Burrs with an 8 mm shank must be gripped in the nose of a spindle turning at up to 12,000 rpm, and changed with a standard open spanner while a second one holds the spindle. The spindle's socket, measured from its front face, is a 20 degree cone narrowing from 17 to 14.18 mm over 8 mm, then a 14.18 mm bore to 19.5 mm, then an M14 x 1 thread to 30.5 mm; the shank reaches 22 mm into it, and the burr's thicker neck begins 18.8 mm ahead of the face. Loads are 100 N sideways 35.5 mm ahead of the face, 100 N of thrust and 0.9 N m at stall, run-out at the tool may be 0.03 mm, chips and coolant reach the front, and the yearly need is 1,000.

To hold a stalled burr, the jaws need 0.9 N m / 4 mm = 225 N of friction on the shank. The collet's own thread draws it into the cone, which shuts three jaws along an 18.5 mm grip.

It is turned from 42CrMo4, slit, spring-tempered, ground and blackened, since the jaws must open again each time. Three 0.8 mm slits run from the front into a neck 12 mm outside and 10.2 mm inside. That leaves 0.9 mm of wall to bend, so the thick jaws need not. The bore is 7.98 mm, so the jaws hold the shank lightly before they are tightened.

Behind the neck, a ground pilot 3 mm long fits the socket with 0.015 mm of clearance and keeps the tail central, which a thread alone would not do. The M14 x 1 thread is 6.5 mm long and leaves 4 mm of the socket's thread for drawing in. The head is a 14 mm hexagon, 10 mm long, ahead of the spindle's face.

The part in OpenSCAD (millimetres):

```openscad
// Collet.

$fn = 96;

eps = 0.01;

PILOT = 0.015;  // the pilot's clearance in the socket, on the diameter
SHANK_D = 8;
COLLET_AF = 14;
COLLET_HEAD = 11.5;
COLLAR_D = 17;
COLLAR_L = 1.5;
SLITS = 3;
SLIT_W = 0.8;
SLIT_SAW = 20;
SLIT_ROOT = 3.5;
SLIT_END = 9;
COLLET_M = 14;
COLLET_BACK_BORE = 10.2;
COLLET_END = 26.5;
CONE_ANGLE = 10;
CONE_L = 8;
CONE_END_D = COLLAR_D - 2 * CONE_L * tan(CONE_ANGLE);
// grooves: root diameter, start, end
COLLET_NECK = [12, CONE_L, 15.5];
COLLET_RELIEF = [12.6, 18.5, 20];  // the pilot lies between them
COLLET_PILOT_D = CONE_END_D - PILOT;
THREAD_CHAMFER = 0.7;
GRIP_D = SHANK_D - 0.02;  // the jaws spring lightly on the shank before the cone shuts them
GRIP_CHAMFER = 0.4;

// Outlines as [diameter, z]
COLLET_OUT = [
    [COLLET_AF - 0.4, -COLLET_HEAD],
    [COLLAR_D, 1 - COLLET_HEAD],
    [COLLAR_D, 0],
    [CONE_END_D, CONE_L],
    [COLLET_PILOT_D, CONE_L + 1],
    [COLLET_PILOT_D, COLLET_RELIEF[1]],
    [COLLET_M, COLLET_RELIEF[2]],
    [COLLET_M, COLLET_END - THREAD_CHAMFER],
    [COLLET_M - 2 * THREAD_CHAMFER, COLLET_END]
];
COLLET_IN = [
    [COLLET_BACK_BORE, COLLET_END],
    [COLLET_BACK_BORE, CONE_L - 1],
    [GRIP_D, CONE_L - 1],
    [GRIP_D, GRIP_CHAMFER - COLLET_HEAD],
    [GRIP_D + 2 * GRIP_CHAMFER, -COLLET_HEAD]
];

// Half section of a turned piece, ready to revolve.
module section(outline) {
    polygon([for (p = outline) [p[0] / 2, p[1]]]);
}

module groove(size) {
    translate([size[0] / 2, size[1]])
        square([COLLAR_D, size[2] - size[1]]);
}

// The waste around a hexagon, open at its lower end.
module spanner_hexagon(across, start, length) {
    translate([0, 0, start - eps])
        linear_extrude(length + eps)
            difference() {
                circle(across);
                rotate(30) circle(d = across / cos(30), $fn = 6);
            }
}

module slit() {
    saw_r = SLIT_ROOT + SLIT_SAW / 2;
    rotate([90, 0, 0])
        linear_extrude(SLIT_W, center = true)
            hull()
                for (z = [-COLLET_HEAD, SLIT_END])
                    translate([saw_r, z]) circle(d = SLIT_SAW);
}

difference() {
    rotate_extrude()
        difference() {
            section(concat(COLLET_OUT, COLLET_IN));
            groove(COLLET_NECK);  // the jaws spring here
            groove(COLLET_RELIEF);
        }
    spanner_hexagon(COLLET_AF, -COLLET_HEAD, COLLET_HEAD - COLLAR_L);
    for (k = [0 : SLITS - 1])
        rotate(k * 360 / SLITS) slit();
}
```
